Each corner of an isolated laboratory table floats on an air piston, sealed by a rolling rubber diaphragm. This part holds the diaphragm's outer edge on the air chamber and forms the outer wall on which its fold rolls. All heights are from the chamber's flat seat.

- Rolling wall: 62 mm diameter. The fold's contact climbs from 3 to about 11.7 mm as the piston rises.
- Diaphragm edge: 1.6 mm thick when free, to be held at 1.4 mm however hard the joint is tightened. It has eight 6.8 mm holes.
- Seat: eight blind M4 threads, 8 mm deep, on a 75 mm circle in line with those holes.
- The chamber's roof is 101.6 mm wide.
- At 5.5 bar, fold and air lift the part with about 600 N.
- With the air off, the table top sinks onto the four rings, with 3000 N in all.
- It comes off whenever a diaphragm is changed.
- The top is exposed and wiped with diluted alcohol.
- Four per table, 1,200 a year.

The rubber needs a fixed squeeze, and screw torque can't set that reliably. So a boss 1.4 mm high surrounds each screw and lands on the metal seat. At 6.5 mm diameter the bosses pass through the diaphragm's 6.8 mm holes.

The ring is 12 mm thick above the bosses, which puts its top at 13.4 mm. The fold's highest contact is at about 11.7 mm, so a ring 2 mm thinner would let it roll over the edge. Both bore edges have a 1 mm radius, because rubber bends round the lower one and rolls close to the upper.

The outside diameter of 88 mm puts the screw circle midway across the ring. Countersinks of 9 mm keep the heads flush with the wiped top.

The lift is only 600/8 = 75 N a screw. The resting table top puts 3000/4 = 750 N on each ring, about 5 MPa on the 138 mm² of its eight bosses. So aluminium 6061 is strong enough, and it needs no paint on the rolling face. The ring is turned, then its underside is milled away between the bosses.

CAD program (build123d, mm):

```python
"""Clamp ring. Z = 0 is its underside between the bosses, 1.4 mm above the chamber's seat."""

from build123d import *

RING_D, RING_BORE, RING_T = 88, 62, 12
RING_SCREWS = 8
RING_CIRCLE = 75
RING_HOLE = 4.5
RING_SINK = 9
BOSS_D = 6.5
EDGE, SOFT_EDGE = 0.5, 1  # broken edge; radius of edges that touch rubber
RIM_GAP = 1.4
UP = (Align.CENTER, Align.CENTER, Align.MIN)
DOWN = (Align.CENTER, Align.CENTER, Align.MAX)


def rims(part, d, *heights):
    """The circular edges of diameter d at these heights."""
    return [e for e in part.edges().filter_by(GeomType.CIRCLE)
            if abs(2 * e.radius - d) < 0.01 and any(abs(e.arc_center.Z - z) < 0.01 for z in heights)]


with BuildPart() as ring:
    Cylinder(RING_D / 2, RING_T, align=UP)
    Hole(RING_BORE / 2)
    chamfer(rims(ring, RING_D, 0, RING_T), EDGE)
    fillet(rims(ring, RING_BORE, 0, RING_T), SOFT_EDGE)
    with PolarLocations(RING_CIRCLE / 2, RING_SCREWS, 180 / RING_SCREWS):
        Cylinder(BOSS_D / 2, RIM_GAP, align=DOWN)
        with Locations((0, 0, RING_T)):
            CounterSinkHole(RING_HOLE / 2, RING_SINK / 2, counter_sink_angle=90)

result = ring.part
```
